On a gripper's palm, a wound steel sheath of Ø3.2 ends and the two 0.8 mm wires inside it carry on to the jaws. We need the fitting that stops the sheath. The palm is a plate 12 mm thick and 23.6 mm wide at this spot, with a threaded M4 hole through its middle.

The wires must leave 4.5 mm above the palm's face, straight forward, and spread slightly from there. Pulling the jaws shut pushes the sheath against the fitting with about 70 N. It has to be possible to aim the fitting at the jaws, then fix it. Laboratory use; ten a year.

A round part that screws into the palm can be aimed by turning it, and thread locker then holds it. It is turned from 303 stainless steel, in one piece with its M4 stem.

The sheath pushes 4.5 mm above the face, which tips the fitting with 70 x 4.5 = 315 N mm. A flange of Ø18 takes that at its edge, 9 mm from the middle, so the thread sees only about 35 N. Aiming can leave the flange up to 0.7 mm off its seat. Then the Ø3 neck under it takes the tipping alone, at 70 x 6.1 / 2.65 = 161 MPa, still below the steel's yield.

Above it stands a Ø8 post with a cross hole. From behind, a Ø3.4 hole 6 mm deep takes the sheath. The last 2 mm are drilled Ø2.4: too small for the sheath, but wide enough for both wires to part. The sheath bears on 3.5 mm² of the step, which makes 20 MPa.

CAD program (CadQuery, mm):

```python
"""Sheath anchor. Z = 0 lies midway through the palm's thickness, so the palm's face is at z = 6; X points toward the jaws."""

import math
import cadquery as cq

POINT = math.tan(math.radians(20))
SHEATH_D = 3.2
PALM_T = 12
WIRE_Z = 10.5
SHEATH_SOCKET = 6

t = PALM_T / 2

# Turned body, drawn as (radius, z) corners
anchor = (
    cq.Workplane("XZ")
    .polyline([
        (0, t - 9), (1.5, t - 9), (2, t - 8.5), (2, t - 1.6), (1.5, t - 1.6), (1.5, t),
        (9, t), (9, t + 1.2), (8.2, t + 2), (4, t + 2), (4, t + 7), (3.2, t + 7.8), (0, t + 7.8),
    ])
    .close()
    .revolve(360, (0, 0), (0, 1))
)

# Sheath socket, with its drill point, SHEATH_SOCKET deep from x = -4
r = (SHEATH_D + 0.2) / 2
socket_end = SHEATH_SOCKET - 4
socket = (
    cq.Workplane("XZ", origin=(0, 0, WIRE_Z))
    .polyline([(-5, 0), (-5, r), (socket_end, r), (socket_end + r * POINT, 0)])
    .close()
    .revolve(360, (0, 0), (1, 0))
)

# Wire hole, from the socket out through the jaw side
wire_hole = cq.Workplane("YZ", origin=(0, 0, WIRE_Z)).circle(2.4 / 2).extrude(5)

result = anchor.cut(socket).cut(wire_hole)
```
